This cover keeps branches and snow off the valves and hoses at the back of a tree-felling head, 120 a year. It screws to six M10 lugs on the rear edges of two upright side plates, at 182 mm each side of the middle: one pair at height 190 mm on the vertical edge, two pairs 72 and 220 mm up the sloping edge, which starts at height 327 mm and leans forward by 28°; the plates' outer faces are also 182 mm from the middle and have open windows up to about 200 mm ahead of the rear edge. When the head tilts, a 75 mm cylinder swings out backward on the middle line, down to a height of 223 mm at the vertical edge; a moving hose loop 70 mm thick comes down about 130 mm left of the middle (seen from the front of the head) at height 530 mm, and swinging legs pass 217 mm from the middle on both sides. The legs' pivot bosses reach in to 186 mm from the middle, and come no nearer to the vertical edge than 189 mm ahead of it.

The cover has to close the back and still let a cylinder and a hose loop through. I laser-cut it from 3 mm DC01 and fold it on the brake, which needs no tool of its own at 120 a year.

The rear wall follows the vertical edge. A slot 130 mm wide, open at the top, starts at height 205 mm, 18 mm below the lowest point of the 75 mm cylinder. That leaves two roof tabs, each folded forward by 28° to lie on the sloping edges. The left tab is cut back 100 mm above its bend, so that the hose loop can move; only a 27 mm strip goes on up to the top screw.

The flanks fold forward 177 mm beside the plates and cover most of their windows; they end 12 mm short of the legs' pivot bosses. They are 400 mm apart outside, which leaves 17 mm to each passing leg. The six holes are drawn at 11 mm, which gives an M10 screw only 0.5 mm each way. That is too little: lugs welded 364 mm apart and a folded sheet can be out by 1 to 2 mm. Before the cover is made, the holes must grow to 13 mm, which gives 1.5 mm each way, so that two screws take up 3 mm between them, and still lies under a 20 mm washer.

CAD program (CadQuery, mm):

```python
"""Rear cover. The rear wall lies on z = 0, its outside down; y is the height on the head."""

import math
import cadquery as cq


def polar(centre, radius, angle):
    return centre[0] + radius * math.cos(math.radians(angle)), centre[1] + radius * math.sin(math.radians(angle))


def left(point):
    return (-point[0], *point[1:])


SIDES = (-1, 1)
SIDE_X = 170
CLEARANCE = {8: 9, 10: 11, 12: 13.5, 16: 17.5}
COVER_T, COVER_R, COVER_X, COVER_Y, COVER_FOOT, COVER_KNEE, COVER_ANGLE, COVER_ROOF = 3, 3, 200, 517, 160, 327, 28, 250
COVER_FRONT, COVER_SLOT, COVER_SLOT_Z, COVER_SLOT_R = 340, 65, 205, 30
COVER_HALF, COVER_BEND = COVER_X - COVER_T - COVER_R, COVER_KNEE - COVER_R * math.tan(math.radians(COVER_ANGLE / 2))
COVER_SCREW, COVER_WALL_SCREW, COVER_ROOF_SCREWS, COVER_LUG = 10, 190, (72, 220), (24, 30, 15)  # each screw goes into a lug in a notch of the side plate
COVER_SCREW_X = SIDE_X + COVER_LUG[0] / 2


def rounded(workplane, *points):
    """Draws a closed polygon with corners (x, y) or (x, y, radius); the first corner is sharp."""
    outline = workplane.moveTo(*points[0])
    for a, b, c in zip(points, points[1:], points[2:] + points[:1]):
        if len(b) == 2:
            outline = outline.lineTo(*b)
            continue
        corner, r = cq.Vector(*b[:2]), b[2]
        back = (cq.Vector(*a[:2]) - corner).normalized()
        ahead = (cq.Vector(*c[:2]) - corner).normalized()
        half = back.getAngle(ahead) / 2
        start = corner + back * (r / math.tan(half))
        middle = corner + (back + ahead).normalized() * (r / math.sin(half) - r)
        end = corner + ahead * (r / math.tan(half))
        outline = outline.lineTo(start.x, start.y).threePointArc((middle.x, middle.y), (end.x, end.y))
    return outline.close()


def both_sides(*half):
    """A right half, listed from the front to the back, and its mirror image."""
    return (*half, *(left(p) for p in reversed(half)))


def pair(point):
    return [left(point), point]


def on_roof(along):
    """A point (y, z) on the inside of the cover's sloping roof."""
    return polar((COVER_Y, COVER_KNEE), along, 90 + COVER_ANGLE)


def cover_tab(side):
    """One half of the roof, from its bend upward; the left one is cut back for the hoses."""
    if side > 0:
        return (COVER_SLOT, 0), (COVER_HALF, 0), (COVER_HALF, COVER_ROOF, 4), (COVER_SLOT, COVER_ROOF, 20)
    return (-COVER_HALF, 0), (-COVER_SLOT, 0), (-COVER_SLOT, 100, 15), (-SIDE_X + 3, 100, 20), (-SIDE_X + 3, COVER_ROOF, 6), (-COVER_HALF, COVER_ROOF, 4)


def cover_flank():
    """A side of the cover: x is the depth from its bend, y the height."""
    depth, top = COVER_Y - COVER_R - COVER_FRONT, on_roof(COVER_ROOF)
    return (0, COVER_FOOT), (depth, COVER_FOOT, 15), (depth, top[1], 15), (COVER_Y - COVER_R - top[0] - 3, top[1], 4), (4, COVER_KNEE + 13), (4, COVER_KNEE - 10), (0, COVER_KNEE - 10)


hinge_z = COVER_T + COVER_R
slope = math.radians(COVER_ANGLE)
roof = cq.Plane(
    origin=(0, *polar((COVER_BEND, hinge_z), hinge_z, COVER_ANGLE - 90)),
    xDir=(1, 0, 0),
    normal=(0, -math.sin(slope), math.cos(slope)),
)

part = (
    rounded(
        cq.Workplane("XY"),
        *both_sides((COVER_HALF, COVER_FOOT), (COVER_HALF, COVER_BEND), (COVER_SLOT, COVER_BEND), (COVER_SLOT, COVER_SLOT_Z, COVER_SLOT_R)),
    )
    .extrude(COVER_T)
    .pushPoints(pair((COVER_SCREW_X, COVER_WALL_SCREW)))
    .circle(CLEARANCE[COVER_SCREW] / 2)
    .cutBlind(COVER_T)
)
for side in SIDES:
    knee = (
        cq.Workplane("XZ", origin=(0, COVER_BEND, 0))
        .moveTo(side * (COVER_SLOT + COVER_HALF) / 2, COVER_T / 2)
        .rect(COVER_HALF - COVER_SLOT, COVER_T)
        .revolve(COVER_ANGLE, (0, hinge_z), (1, hinge_z))
    )
    tab = (
        rounded(cq.Workplane(roof), *cover_tab(side))
        .extrude(COVER_T)
        .pushPoints([(side * COVER_SCREW_X, along - (COVER_KNEE - COVER_BEND)) for along in COVER_ROOF_SCREWS])
        .circle(CLEARANCE[COVER_SCREW] / 2)
        .cutBlind(COVER_T)
    )
    root = (
        cq.Workplane("YZ", origin=(side * COVER_HALF, 0, 0))
        .moveTo((COVER_FOOT + COVER_KNEE - 10) / 2, COVER_T / 2)
        .rect(COVER_KNEE - 10 - COVER_FOOT, COVER_T)
        .revolve(90, (0, hinge_z), (-side, hinge_z))
    )
    flank = rounded(cq.Workplane("ZY", origin=(side * COVER_X, 0, hinge_z)), *cover_flank()).extrude(side * COVER_T)
    part = part.union(knee).union(tab).union(root).union(flank)

result = part
```
